- Fills one of three openings in a cupboard door's frame, and should look flat and plain from the front.
- Datum: the centre of the opening, which is 315 mm wide and 226 mm high, in a 19 mm thick frame.
- All round, the frame has a groove 7 mm wide, mid-thickness: 18 mm deep at the sides, 13 mm deep above and below. The space between groove bottoms is 351 x 252 mm.
- Foam pads lie in the bottoms of the side grooves. They are 10 mm thick when free and may be squeezed to 5 mm; they should always touch the panel.
- Timber here moves about 1.5% across its grain over the year, and the frame must not be forced apart or show a gap.
- 720 a year.

The brief allows either a sheet that does not move or solid wood that is left free. I choose solid oak, two boards edge-glued with upright grain, so that all movement goes sideways, where the deep grooves are.

At 336 mm wide the panel leaves 7.5 mm for each pad. It moves 336 x 1.5% = 5 mm, or 2.5 mm a side, so the pads work between 5 and 10 mm. It is 251.2 mm high, with 0.4 mm of play above and below, and goes in dry.

The edges are routed from behind to 6.8 mm, while the field stays 12 mm thick. The front is one flat face. The raised field ends 18 mm from the panel's edge and runs out in a 5 mm cove. The cove's foot is then 2.5 mm clear of the side members, just what the swelling needs. The back stays 0.9 mm below the frame's.

CAD program (FreeCAD, mm):

```python
"""Door panel. A reverse panel with upright grain, flat in front and coved behind. Two edge-glued boards, drawn and sawn as one"""

import FreeCAD as App
import Part
from FreeCAD import Vector

BOARD = 19
GROOVE = 7
FIT = 0.2
TENON_T = GROOVE - FIT
WIDTH = 1040
HEIGHT = 1270
STILE = 62
RAIL = 50
FOOT_H = 101
DRAWER_OPENING = 90
CASE_H = HEIGHT - BOARD
JAMB_X = WIDTH / 2 - STILE
OPENING_W = JAMB_X - RAIL / 2
DRAWER_Z = CASE_H - RAIL - DRAWER_OPENING / 2
BOTTOM_RAIL_Z, MIDDLE_RAIL_Z = FOOT_H + RAIL / 2, DRAWER_Z - (DRAWER_OPENING + RAIL) / 2
GAP, DOOR_FRAME = 2, 57
DOOR_W, DOOR_H = OPENING_W - 2 * GAP, MIDDLE_RAIL_Z - BOTTOM_RAIL_Z - RAIL - 2 * GAP
DOOR_RAIL_L, DOOR_PITCH = DOOR_W - 2 * DOOR_FRAME, (DOOR_H - DOOR_FRAME) / 3
STILE_GROOVE = 18
RAIL_GROOVE = 13
PANEL_T = 12
PANEL_MARGIN = 18
COVE_R = 5
SPACER_GAP = 7.5
PANEL_PLAY = 0.4  # above and below, for the saw and the swelling of the rails
PANEL_W, PANEL_H = DOOR_RAIL_L + 2 * (STILE_GROOVE - SPACER_GAP), DOOR_PITCH - DOOR_FRAME + 2 * (RAIL_GROOVE - PANEL_PLAY)

field = Part.makeBox(
    PANEL_W - 2 * PANEL_MARGIN,
    PANEL_T - TENON_T,
    PANEL_H - 2 * PANEL_MARGIN,
    Vector(-PANEL_W / 2 + PANEL_MARGIN, TENON_T / 2, -PANEL_H / 2 + PANEL_MARGIN),
)

# the cove runs round the foot of the raised field
field_foot = App.BoundBox(
    -PANEL_W / 2 + 1, 0, -PANEL_H / 2 + 1,
    PANEL_W / 2 - 1, TENON_T / 2 + 1, PANEL_H / 2 - 1,
)

panel = Part.makeBox(
    PANEL_W, TENON_T, PANEL_H, Vector(-PANEL_W / 2, -TENON_T / 2, -PANEL_H / 2)
)
panel = panel.fuse(field).removeSplitter()
panel = panel.makeFillet(COVE_R, [e for e in panel.Edges if field_foot.isInside(e.BoundBox)])

result = panel
Part.show(result)
```
